The screw drives the plunger carriage of a syringe pump up and down. Heights are from the underside of its lower bearing, 5 x 16 x 5 mm with an 8.5 mm inner ring. The upper bearing, 4 x 13 x 5 mm with a 6.9 mm inner ring, starts at 66 mm. A belt pulley of 5 mm bore with a radial set screw sits from 9.5 to 1.5 mm below the datum. Two nuts on the carriage together span 38 to 64 mm at the top of travel and go 30.5 mm lower. The belt runs 1:1 from a 200-step motor driven in quarter steps, and a step may move the carriage 3 µm at most. Thrust is 117 N downward in work and 290 N either way in a stall, with 250 N mm of torque. Yearly need: 1,500.

A quarter step is 1/800 turn, so a 2 mm lead gives 2.5 µm, where 3 mm would give 3.75. The thread is trapezoidal, 8 mm across and single-start. In a stall the 5.5 mm core carries 290 / 23.8 = 12 MPa.

The screw is turned from 303 stainless, the thread cut and the journals ground. The thread runs from 9 to 65 mm, with tapered ends so that the nuts start easily. At the lowest point 1.5 mm of the lower nut hangs below it. Below the thread a collar 7.4 mm across and 1 mm thick rests on the lower bearing's inner ring and clears the outer one. At the top, the 5.5 mm core forms the shoulder under the upper inner ring.

Both journals are 0.005 mm over size for a light press. The pulley seat is 4.98 mm, so the pulley slides on, and has a flat for the set screw.

The model, in FreeCAD:

```python
"""Lead screw, upright; z = 0 lies 10 mm below the underside of the lower bearing."""

import math
import FreeCAD as App
import Part
from FreeCAD import Vector

JOURNAL = 0.005  # bearing journals (k5) are so much over size
MOTOR_FLAT = 2
LEAD = 2
SCREW_D = 8
SCREW_ROOT = 5.5
FLANK = 15
ROOT_W = 0.65
PULLEY_H = 8
PULLEY_Z = 0.5
BELT_ROOM = 9
LOWER_BEARING = (5, 16, 5, 8.5)
UPPER_BEARING = (4, 13, 5, 6.9)
LOWER_Z = 10
UPPER_Z = 76
PULLEY_SEAT, COLLAR_D, COLLAR_H, THREAD_Z = 4.98, 7.4, 1, (19, 75)
COLLAR_Z = LOWER_Z + LOWER_BEARING[2]


def polygon_xz(points):
    """Closed wire through (x, z) points."""
    corners = [Vector(x, 0, z) for x, z in points]
    return Part.makePolygon(corners + corners[:1])


def turned(*profile):
    """Revolves (diameter, z) points about z."""
    face = Part.Face(polygon_xz([(d / 2, z) for d, z in profile]))
    return face.revolve(Vector(0, 0, 0), Vector(0, 0, 1), 360)


def lead_screw_profile():
    low, high, (z0, z1) = LOWER_BEARING[0] + JOURNAL, UPPER_BEARING[0] + JOURNAL, THREAD_Z
    taper, top, collar = (SCREW_D - SCREW_ROOT) / 2, UPPER_Z + UPPER_BEARING[2], COLLAR_Z + COLLAR_H
    return [(PULLEY_SEAT - 0.6, PULLEY_Z), (PULLEY_SEAT, PULLEY_Z + 0.3), (PULLEY_SEAT, BELT_ROOM), (low, BELT_ROOM + 0.5), (low, COLLAR_Z),
            (COLLAR_D, COLLAR_Z), (COLLAR_D, collar), (SCREW_ROOT, collar), (SCREW_ROOT, z0), (SCREW_D, z0 + taper), (SCREW_D, z1 - taper),
            (SCREW_ROOT, z1), (SCREW_ROOT, UPPER_Z), (high, UPPER_Z), (high, top - 0.3), (high - 0.6, top)]


def trapezoid_groove(body, root, crest, start, turns):
    """Cuts the thread into the body; on +x its middle lies at z = start, and every lead above."""
    mouth = crest + math.copysign(0.2, crest - root)
    wide = ROOT_W / 2 + abs(mouth - root) / 2 * math.tan(math.radians(FLANK))
    section = polygon_xz([(root / 2, -ROOT_W / 2), (mouth / 2, -wide), (mouth / 2, wide), (root / 2, ROOT_W / 2)])
    helix = Part.Wire(Part.makeHelix(LEAD, LEAD, root / 2).Edges)
    sweep = Part.BRepOffsetAPI.MakePipeShell(helix)
    sweep.setBiNormalMode(Vector(0, 0, 1))  # keeps the section upright, so that the turns meet
    sweep.add(section)
    sweep.build()
    sweep.makeSolid()
    turn = sweep.shape()
    for k in range(turns):
        body = body.cut(turn.translated(Vector(0, 0, start + k * LEAD)))
    return body


profile, (z0, z1) = lead_screw_profile(), THREAD_Z
screw = turned((0, PULLEY_Z), *profile, (0, profile[-1][1]))
screw = trapezoid_groove(screw, SCREW_ROOT + 0.02, SCREW_D, z0 - LEAD / 2, (z1 - z0) // LEAD + 2)
# flat for the pulley's set screw
screw = screw.cut(Part.makeBox(2, SCREW_D, PULLEY_H, Vector(MOTOR_FLAT, -SCREW_D / 2, 0)))

result = screw
Part.show(result)
```
